This shaft carries a small gear motor's turn up through a plate to a finger that holds down a wafer pod. Heights are from the plate's top face, on the common axis. The plate is 16 mm thick, with a dry polymer bush of 6 mm bore and 10 mm length in it, whose 12 mm flange has its lower face at −17. The finger's hub, bored 6 mm, sits from +17 to +25, with a 2 mm cross hole at +21. The motor's 3 mm shaft, with a flat 1 mm off its axis, ends at −20; screw heads beside it reach −25.9, in a channel 17 mm wide. The pod may pull the finger up with 60 N, 19 mm off the axis, and the motor must not feel that. Stall torque is 0.15 N m, the swing 90°. Make 600 a year for a cleanroom.

The main question is where the 60 N goes. A collar of 12 mm diameter bears against the bush's flange from below, so the pull ends in the plate and the gear motor only turns the shaft.

Above the collar the shaft is 5.95 mm thick, for 0.05 mm of play in the bush, and it ends flush with the finger's hub at +25. The pull bends it with 60 × 19 = 1,140 N mm, which is 55 MPa and well within 303 stainless. That grade turns cleanly and needs no coating that could flake in a cleanroom.

The collar runs from −17 to −25.5 and clears the screw heads by 0.4 mm. A bore of 3.1 mm, 6.5 mm deep, takes 5.5 mm of the motor's shaft, and a radial M3 thread in the collar is for a set screw on the flat. At the top a 2 mm cross hole matches the finger's. Everything but the two cross holes comes off the lathe in one piece of bar.

The model, in OpenSCAD:

```openscad
// Clamp shaft. Here z = 0 is the plate's underside, 16 mm below the top face that the brief's heights are from.

$fn = 96;
eps = 0.01;

PLATE_T = 16;
CLAMP_SHAFT = 6;
CLAMP_PLAY = 0.05;
FINGER_Z = [17, 25];
FINGER_HUB = 14;
FINGER_PIN = [2, 12];
BUSH_FLANGE = [12, 1];
COLLAR_D = 12;
COLLAR_Z = [-9.5, -BUSH_FLANGE[1]];
SET_SCREW_Z = -6.5;
MICRO_SHAFT = 3;

module clamp_shaft_profile() {
    collar = COLLAR_D / 2;
    shaft = (CLAMP_SHAFT - CLAMP_PLAY) / 2;
    top = PLATE_T + FINGER_Z[1];
    polygon([
        [0, COLLAR_Z[0]],
        [collar, COLLAR_Z[0]],
        [collar, COLLAR_Z[1]],
        [shaft, COLLAR_Z[1]],
        [shaft, top - 0.5],
        [shaft - 0.5, top],
        [0, top]
    ]);
}

module clamp_shaft() {
    difference() {
        rotate_extrude() clamp_shaft_profile();

        // motor shaft bore
        translate([0, 0, COLLAR_Z[0] - eps])
            cylinder(d = MICRO_SHAFT + 0.1, h = 6.5 + eps);

        // set screw, from the rear into the bore
        translate([0, 0, SET_SCREW_Z])
            rotate([-90, 0, 0])
                cylinder(d = 3, h = COLLAR_D / 2 + eps);

        // finger pin, right through
        translate([0, -FINGER_HUB / 2, PLATE_T + (FINGER_Z[0] + FINGER_Z[1]) / 2])
            rotate([-90, 0, 0])
                cylinder(d = FINGER_PIN[0], h = FINGER_HUB);
    }
}

clamp_shaft();
```
